- Joins a crossbeam, which carries a label applicator's swing arm, to an upright plate, and lets it slide 3 mm each way sideways.
- Datum: the middle of a guide block on the plate, 42 mm wide, 30 mm high and 4.5 mm thick; x right, y up.
- Two M5 screws with washers fix the foot through the guide at y = +10 and -10.
- The beam, 10 mm wide and 40 mm high, stands square to the plate, centred at x = 11.5, y = 38. Its end has M5 threads at y = 26 and 50.
- An end block, 11 mm wide, sits on a ledge at y = 45. Its M4 screw points down at x = -56, 6 mm in front of the plate.
- Loads: 1.2 N m bending the beam down, 1.5 N m bending it sideways, and 2 N m turning the foot in the plate's plane.
- 200 a year; set with hex keys.

Everything here is flat and square, so I mill it from 10 mm 6061-T6 plate and anodise it.

The back has a groove 30.06 mm high and 4.5 mm deep. It fits the guide with 0.06 mm of play, so the foot slides level. The fixing holes are slots, 11.1 x 5.5 mm, which give the 3 mm each way. They lie in a tab below the beam, where a straight key reaches the screws.

The beam sits in a recess 1.5 mm deep and 10.1 mm wide, which keeps it from twisting. Its two screws come from behind, with heads sunk 5.4 mm so that they clear the plate; 3.1 mm of metal stays under each head. The sideways 1.5 N m, over half the beam's width, pulls on them with about 300 N.

An arm reaches left to carry the end block, with a ledge and an M4 thread 9 mm deep. The inner corner between arm and tab has a 6.4 mm radius.

The part in FreeCAD (millimetres):

```python
"""Beam foot. x points right, y up, and z forward from the plate's face.

The middle of the guide block, the brief's datum, lies at x = 26.5, y = -38 here.
BEAM_Z, RAIL_Z and FOOT_SCREW_Z are heights on the plate; y = 0 is at height 163.
"""

import math

import FreeCAD as App
import Part
from FreeCAD import Vector

PY = Vector(0, 1, 0)
PZ = Vector(0, 0, 1)
NZ = Vector(0, 0, -1)
CLEAR = {2: 2.4, 3: 3.4, 4: 4.5, 5: 5.5}
COUNTERBORE = {3: (6, 3.2), 4: (8, 4.4), 5: (9.5, 5.4)}
PITCH = {2: 0.4, 3: 0.5, 4: 0.7, 5: 0.8, 6: 1}
GUIDE_PLAY = 0.06
SEAM = 0.2
ROW_X = 26.5
BEAM_Z = 163
BEAM_H = 40
BEAM_T = 10
BEAM_LEFT = 33
FOOT_T, FOOT_LEFT, FOOT_RIGHT, FOOT_LOW, FOOT_SEAT = 10, -35, 46, -26, 1.5
FOOT_SCREW_Z, PAD_GAP, FOOT_TAB, FOOT_R = (135, 115), (-3, 3), (10, -59), 3.2  # the screws stand below the beam, open to a straight key
RAIL_H = 30
RAIL_T = 4.5
RAIL_Z = sum(FOOT_SCREW_Z) / 2
BEAM_SCREW_Y = (-12, 12)
BLOCK_W = 11
BLOCK_SEAT = 7
BLOCK_SCREW_Z = 6


def at(point, z):
    """A place whose z axis points along z."""
    return App.Placement(Vector(*point), App.Rotation(PZ, z))


def block(x0, x1, y0, y1, z0, z1):
    """Feature: a box between its faces."""
    return Part.makeBox(x1 - x0, y1 - y0, z1 - z0, Vector(x0, y0, z0))


def slot(x, y, length, width, height):
    """Feature: a slot along x, centred on x, y, that rises from z = 0."""
    r = width / 2
    h = length / 2 - r
    a, b = Vector(x - h, y - r, 0), Vector(x + h, y - r, 0)
    c, d = Vector(x + h, y + r, 0), Vector(x - h, y + r, 0)
    wire = Part.Wire([
        Part.LineSegment(a, b).toShape(),
        Part.Arc(b, Vector(x + h + r, y, 0), c).toShape(),
        Part.LineSegment(c, d).toShape(),
        Part.Arc(d, Vector(x - h - r, y, 0), a).toShape(),
    ])
    return Part.Face(wire).extrude(Vector(0, 0, height))


def holes(shape, places, d, depth, bore=None):
    """Feature: holes that go down from each place, with a counterbore's diameter and depth."""
    for place in places:
        tool = Part.makeCylinder(d / 2, depth, Vector(0, 0, -depth))
        shape = shape.cut(tool.transformed(place.toMatrix()))
        if bore:
            tool = Part.makeCylinder(bore[0] / 2, bore[1], Vector(0, 0, -bore[1]))
            shape = shape.cut(tool.transformed(place.toMatrix()))
    return shape


def tapped(shape, places, d, depth):
    """Feature: blind threads, whose core holes run three pitches deeper."""
    shape = holes(shape, places, d, depth)
    return holes(shape, places, d - PITCH[d], depth + 3 * PITCH[d])


def on(points, z, way):
    """Places on a face at height z."""
    return [at((x, y, z), way) for x, y in points]


# outline, with the inner corner rounded
corner = (FOOT_TAB[0], FOOT_LOW)
r = 2 * FOOT_R
arc_start = Vector(corner[0] - r, corner[1], 0)
arc_mid = Vector(corner[0] - r + r * math.sqrt(0.5), corner[1] - r + r * math.sqrt(0.5), 0)
arc_end = Vector(corner[0], corner[1] - r, 0)
outline = Part.makePolygon([
    arc_end,
    Vector(FOOT_TAB[0], FOOT_TAB[1], 0),
    Vector(FOOT_RIGHT, FOOT_TAB[1], 0),
    Vector(FOOT_RIGHT, BEAM_H / 2, 0),
    Vector(FOOT_LEFT, BEAM_H / 2, 0),
    Vector(FOOT_LEFT, FOOT_LOW, 0),
    arc_start,
])
wire = Part.Wire(outline.Edges + [Part.Arc(arc_start, arc_mid, arc_end).toShape()])
foot = Part.Face(wire).extrude(Vector(0, 0, FOOT_T))

foot = foot.cut(block(FOOT_LEFT, FOOT_LEFT + BLOCK_W + SEAM, BLOCK_SEAT, BLOCK_SEAT + BEAM_H, 0, FOOT_T))
for z in FOOT_SCREW_Z:
    foot = foot.cut(slot(ROW_X, z - BEAM_Z, PAD_GAP[1] - PAD_GAP[0] + 5.1, CLEAR[5], FOOT_T))

# squares the beam
seat_x = BEAM_LEFT + BEAM_T / 2
seat_w = BEAM_T + 0.1
seat_y = BEAM_H / 2 + FOOT_R
seat = block(seat_x - seat_w / 2, seat_x + seat_w / 2, -seat_y, seat_y, FOOT_T - FOOT_SEAT, FOOT_T)
low_corners = [e for e in seat.Edges if e.BoundBox.ZLength > FOOT_SEAT / 2 and e.CenterOfMass.y < 0]
foot = foot.cut(seat.makeFillet(FOOT_R, low_corners))

groove_y = [RAIL_Z - BEAM_Z + k * (RAIL_H + GUIDE_PLAY) / 2 for k in (-1, 1)]
foot = foot.cut(block(FOOT_LEFT, FOOT_RIGHT, *groove_y, 0, RAIL_T))  # groove on the guide
foot = holes(foot, on([(BEAM_LEFT + BEAM_T / 2, y) for y in BEAM_SCREW_Y], 0, NZ), CLEAR[5], FOOT_T, bore=COUNTERBORE[5])
foot = tapped(foot, [at((FOOT_LEFT + BLOCK_W / 2, BLOCK_SEAT, BLOCK_SCREW_Z), PY)], 4, 9)

result = foot
Part.show(result)
```
